A 0.5 mm PTFE diaphragm in a chemical valve needs support on its dry side while the valve is shut and liquid at up to 4.1 bar presses on it. The part is clamped between the diaphragm's hub and the end of a piston rod 11.8 mm in diameter, over the rod's M5 stud, and moves 4 mm with them.

From the hub's flat, 9.8 mm across, the diaphragm's back turns through a 0.8 mm radius into a 25° slope, then flattens along an arch of 27.8 mm radius to the clamped edge at 34 mm diameter. The housing round the part has a 22 mm bore, and its shelf supports the outer web when the valve is open. The valve hangs with its actuator below, so a leak of hot acid or solvent lands on this part and should drip from its edge into a gutter. We need 400 a year.

The thin web must lie on a surface of its own shape, so the disc's face repeats the hub flat, the 0.8 mm radius and the arch, out to 20 mm diameter. The edge is then bevelled back 0.5 mm, so that no sharp corner meets the web where it leaves the disc.

The outside diameter is 21 mm. That supports the inner 5 mm or so of the web and still passes through the 22 mm bore with 0.5 mm all round. It also carries a leak out to the edge, where it drips off.

PVDF is stiffer than the PTFE it supports, and it withstands a leak of dilute acid that would attack aluminium. The disc is turned from rod with a 5.2 mm hole for the stud. It is 3.5 mm thick at the hub, where the liquid's load bends it most, and thins to 1.2 mm at the edge as its face slopes back. The back is flat for the rod's shoulder.

CAD program (OpenSCAD, mm):

```openscad
// Supply disc, drawn upside down: +z points to the actuator, which hangs below in the valve.
// Heights count from the wet face of the diaphragm's clamped rim.

$fn = 96;

chamber = 34;
neck = 10;
disc = 21;
STUD = 5;
PLAY = 0.2;
EDGE = 0.5;
MEMBRANE = 0.5;
WEB_ANGLE = 25;  // the web leaves the neck at this slope and arches to the rim; it rolls outward as it lifts
ROOT_R = 0.8;
DISC_T = 3.5;
ARC_STEPS = 16;
eps = 0.01;

// A solid of revolution about z from (diameter, z) corners.
module turned(profile) {
    rotate_extrude()
        polygon([for (p = profile) [p.x / 2, p.y]]);
}

// Points of a profile round a centre; angles count from +z toward the axis.
function arc(d, z, radius, start, end) =
    [for (i = [0:ARC_STEPS])
        let (t = start + (end - start) * i / ARC_STEPS)
        [d - 2 * radius * sin(t), z + radius * cos(t)]];

module stub(outline) {
    turned(concat([[0, outline[0].y]], outline, [[0, outline[len(outline) - 1].y]]));
}

// The diaphragm's web, so far behind its wet face, from the root at the neck out to the diameter end.
function arch(behind, end) =
    let (radius = ((chamber - neck) / 2 - ROOT_R) / sin(WEB_ANGLE) + ROOT_R)
    arc(chamber, -radius, radius + behind, WEB_ANGLE, asin((chamber - end) / 2 / (radius + behind)));

// The web, led by a root radius that starts at that slope.
function rooted(web, radius, slope) =
    let (root = arc(web[0].x + 2 * radius * sin(WEB_ANGLE), web[0].y - radius * cos(WEB_ANGLE),
                    radius, slope, WEB_ANGLE))
    concat([for (i = [0:ARC_STEPS - 1]) root[i]], web);

function disc_outline() =
    let (
        face = rooted(arch(MEMBRANE, disc - 2 * EDGE), -ROOT_R, 0),
        hub = face[0].y  // Where the disc bears on the poppet.
    )
    concat(face, [[disc, face[len(face) - 1].y + EDGE], [disc, hub + DISC_T]]);

difference() {
    stub(disc_outline());
    translate([0, 0, disc_outline()[0].y - eps])
        cylinder(d = STUD + PLAY, h = DISC_T + 2 * eps);
}
```
